- Encloses the 230 V wiring under a 3D printer's power supply and holds the mains inlet. No 12 mm test finger may reach inside.
- Datum: supply's lower front left corner; x right, y rear, z up. The supply is 50 × 100 in plan, with terminals open at the bottom and right, up to z = 18.
- M4 threads in its left side at y = 25 and 75, z = 8.
- Frame plate: back face at y = 0, with screw tips up to 0.5 proud.
- Inlet: faces rearward, cut-out 47.5 × 27.5, snaps into a 2 mm panel, 32 deep with its tabs.
- A base link ends at y = 91, with an M3 screw from behind at x = -9.5, z = -26.
- Two 12 V wires, 3.6 thick, leave to the left.
- Bench at z = -48. 30,000 a year.

An open-topped box slips 20 up over the supply and reaches 44 below it, 4 above the bench. Two M4 screws through its left wall use the supply's own threads.

The rear wall is 2 mm because the inlet's snaps need exactly that; sides and floor are 2.5. The front wall is 1.6 and stands back 0.6, clear of the frame's screw tips. The left wall and the floor reach the frame, so pushing a plug in presses the cover against the plate.

The base link's screw goes into a lug outside the left wall, with its own nut slot. No screw can then end among live wires or drop a nut there.

The 12 V wires leave through a 7.8 × 4.2 opening, too small for the finger. A tie through two floor slots takes their pull.

It prints in ABS on its floor. Only the inlet window, too wide to bridge, needs support.

The part in CadQuery (millimetres):

```python
"""Supply cover. From the supply's lower front corner; its walls shut the mains wires off from the frame, and no screw ends among them."""

import math

import cadquery as cq

M3_CLEAR = 3.4
M3_NUT = 2.4
TRAP_AF = 5.7
LEAD_IN = 0.5
TIE_W = 2.5
INLET_CUT_W = 27.5  # cut-out width
INLET_CUT_H = 47.5  # cut-out height
INLET_PANEL = 2  # panel thickness (snap-in: exact, screwed: the most)
FRAME_T = 6
SIDE_Z = 22
REAR_Y = 116
CORNER_D = 22
FOOT_T, FOOT_SCREW_X, FOOT_EYE, FOOT_LUG_T, FOOT_GRIP = 8, 126.5, 5, 10, 4  # base link, and its lug outside the cover
FOOT_Y = REAR_Y - CORNER_D / 2 - FOOT_T
SUPPLY_AT = cq.Vector(136, FRAME_T, 48)
SUPPLY_T = 50
SUPPLY_W = 100
SHROUD_SCREWS = [(25, 8), (75, 8)]
SHROUD_WALL, SHROUD_LOW, SHROUD_HIGH, INLET_Z = 2.5, -44, 20, -22
OUTLET_Y, OUTLET_Z, ANCHOR_X, SUPPLY_WIRE = 7.4, -39.4, 7, 3.6  # the two 12 V wires of 2.5 mm2 are tied to the cover's floor, and leave here


def block(xs, ys, zs):
    size = [b - a for a, b in (xs, ys, zs)]
    return cq.Workplane("XY", origin=(xs[0], ys[0], zs[0])).box(*size, centered=False)


def nut_slot(point, length):
    """A slot through which an M3 nut slides to its place from the side."""
    seat = cq.Workplane("ZX", origin=point)
    trap = seat.polygon(6, TRAP_AF / math.cos(math.pi / 6)).extrude(-(M3_NUT + 0.2))
    slot = (
        cq.Workplane("ZX", origin=point)
        .center(length / 2, 0)
        .rect(length, TRAP_AF)
        .extrude(-(M3_NUT + 0.2))
    )
    return trap.union(slot)


wall, gap, lug = SHROUD_WALL, 0.2, cq.Vector(FOOT_SCREW_X, FOOT_Y, SIDE_Z) - SUPPLY_AT

cover = (
    block((-wall, SUPPLY_T + gap + wall), (0, SUPPLY_W + gap + INLET_PANEL), (SHROUD_LOW, SHROUD_HIGH))
    .edges("|Y")
    .edges("<Z")
    .chamfer(2)
    .cut(block((0, SUPPLY_T + gap), (0, SUPPLY_W + gap), (SHROUD_LOW + wall, SHROUD_HIGH)))
)

# front wall, clear of the frame's screw tips
cover = cover.union(block((0, SUPPLY_T + gap), (0.6, 2.2), (SHROUD_LOW, -gap)))

# IEC C14 with fuse and switch
cover = cover.cut(
    cq.Workplane("XY", origin=(SUPPLY_T / 2, SUPPLY_W, INLET_Z)).box(INLET_CUT_H, 10, INLET_CUT_W)
)

cover = cover.cut(
    cq.Workplane("YZ", origin=(-wall, 0, 0)).pushPoints(SHROUD_SCREWS).circle(4.5 / 2).extrude(wall)
)

# lug for the base link
cover = cover.union(
    block((lug.x - FOOT_EYE - 1, 0), (lug.y - FOOT_LUG_T, lug.y), (SHROUD_LOW, lug.z + FOOT_EYE + 1))
)
cover = cover.copyWorkplane(cq.Workplane("ZX", origin=lug)).cskHole(
    M3_CLEAR, M3_CLEAR + 2 * LEAD_IN, 90, depth=FOOT_LUG_T
)
cover = cover.cut(nut_slot(lug - cq.Vector(0, FOOT_GRIP, 0), 10))

cover = cover.cut(
    cq.Workplane("XY", origin=(0, OUTLET_Y, OUTLET_Z)).box(2 * wall, 2 * SUPPLY_WIRE + 0.6, SUPPLY_WIRE + 0.6)
)
cover = cover.cut(
    cq.Workplane("XY", origin=(0, 0, SHROUD_LOW))
    .pushPoints([(ANCHOR_X, OUTLET_Y + k * (SUPPLY_WIRE + 0.7)) for k in (-1, 1)])
    .rect(TIE_W + 1, 1.5)
    .extrude(wall)
)

result = cover
```
